A spring unit in an aircraft's nose leg hangs by its eye on an 8 mm cross rod between two fork plates, and it has to stay in the middle. The plates' inner faces are 42 mm apart and the eye is 16 mm wide; it turns by a few degrees as the wheel moves, and the rod carries the spring's force, which leaves only light side loads for what fills the gaps. Spray and grit reach the place, and 24 are needed a year, two to each aircraft.

With the eye centred, each gap is (42 - 16) / 2 = 13 mm. A plain ring on the rod fills it and needs no groove or clip in the rod.

I make the ring 12.8 mm long. Two of them leave 0.4 mm of total play, so the eye can turn freely and is not pinched when the fork is screwed together, yet it cannot wander enough to matter.

The bore is 8.1 mm, which slides over the rod by hand. An outside diameter of 12 mm leaves a wall of almost 2 mm, ample for side loads alone, and stays narrower than the eye. Turned from aluminium 6061 bar, it is one short operation with a parting cut, and a touch of the countersink on the parted end. Both ends have 0.3 mm chamfers, on the outside and in the bore, and the ring fits either way round. If the bore's edges were left sharp, a burr there could catch on the rod or take up the eye's play.

The part in build123d (millimetres):

```python
"""Top spacer."""

from build123d import *

NOSE_UNIT = dict(shank=16, seat=30, spigot=42, core=16, rim=28, length=92, rod=6, stroke=11, shoulder=130, stud=14, end=188,
                 wire=4.5, coil_d=27, coils=6, free=98.5)
CROWN = (42, 60, 20)
ROD_D = 8
UP = (Align.CENTER, Align.CENTER, Align.MIN)
TOP_SPACER = (CROWN[0] - NOSE_UNIT["shank"]) / 2 - 0.2
length = TOP_SPACER
inner = ROD_D + 0.1
outer = 12
length = length
edge = 0.3

with BuildPart() as ring:
    Cylinder(outer / 2, length, align=UP)
    if inner:
        Hole(inner / 2)
    if edge:  # after the hole, so that the bore's edges are chamfered too
        chamfer(ring.edges().filter_by(GeomType.CIRCLE), edge)

result = ring.part
```
